In the hot head of a label press, this part holds a flat 133 × 95 mm heating element against the heat plate below and hangs the whole from an insulating block, 70 × 60 mm, above. From the centre, M4 screws into the heat plate pass at (±58, ±39) and M5 screws come down from the block at (±24, ±22), ending at most 5 mm below its underside; the element's two 8 mm terminal posts rise at (48, −30) and (48, −14). A cut-out 19.4 × 32 mm, centred at (49, 14), and two ring terminals at (−54, 5) and (−44, 5), with wires leaving rearward, sit on the heat plate and must stay reachable. It sees 235 °C and 1.1 kN of pressing force; 400 a year.

The element needs pressure over its whole area, so the plate covers it fully and is stiff enough to carry the force outward from the smaller block. Mild steel S235, 6 mm thick, bends at only about 9 MPa beside the windows, and gives the M5 screws about 5 mm of thread without their tips reaching the element.

Two windows, 22 × 35 mm with 5 mm corners, lie at (±49, 14). One clears the cut-out and the other the ring terminals, so both can be screwed down after clamping. The terminal posts pass through 9 mm holes, 0.5 mm clear all round. The M4 holes are 4.5 mm. Outline and windows are laser cut; the screw holes are drilled, and the M5 ones tapped. Nickel plating protects the steel at this heat.

The model, in OpenSCAD:

```openscad
// Clamp plate.

$fn = 96;

eps = 0.01;

CLEAR_4 = 4.5;

function pair(x, y = 0) = [[-x, y], [x, y]];
function corners(x, y) = concat(pair(x, -y), pair(x, y));

HEAT_PLATE = [133, 95, 2];
CLAMP_T = 6;
HEAT_SCREWS = corners(58, 39);
POSTS = [[48, -30], [48, -14]];
POST_D = 8;
// through clamp plate and element: probe, earth and cut-out sit on the heat plate itself
WELL = [22, 35, 5];
PROBE_WELL = [-49, 14];
CUTOUT_AT = [49, 14];
SOLE_SCREWS = corners(24, 22);

// A centred rectangle with round corners: [width, height, radius].
module rounded_rect(size) {
    radius = size[2];
    offset(r = radius)
        square([size[0] - 2 * radius, size[1] - 2 * radius], center = true);
}

// A round-cornered plate with holes: [diameter, places].
module plate(size, thickness, holes = []) {
    linear_extrude(thickness)
        difference() {
            rounded_rect(size);
            for (hole = holes, place = hole[1])
                translate(place)
                    circle(d = hole[0]);
        }
}

thickness = CLAMP_T;
holes = [[CLEAR_4, HEAT_SCREWS], [POST_D + 1, POSTS], [5, SOLE_SCREWS]];

module wells() {
    for (place = [PROBE_WELL, CUTOUT_AT])
        translate([place[0], place[1], -eps])
            linear_extrude(thickness + 2 * eps)
                rounded_rect(WELL);
}

difference() {
    plate(HEAT_PLATE, thickness, holes);
    wells();
}
```
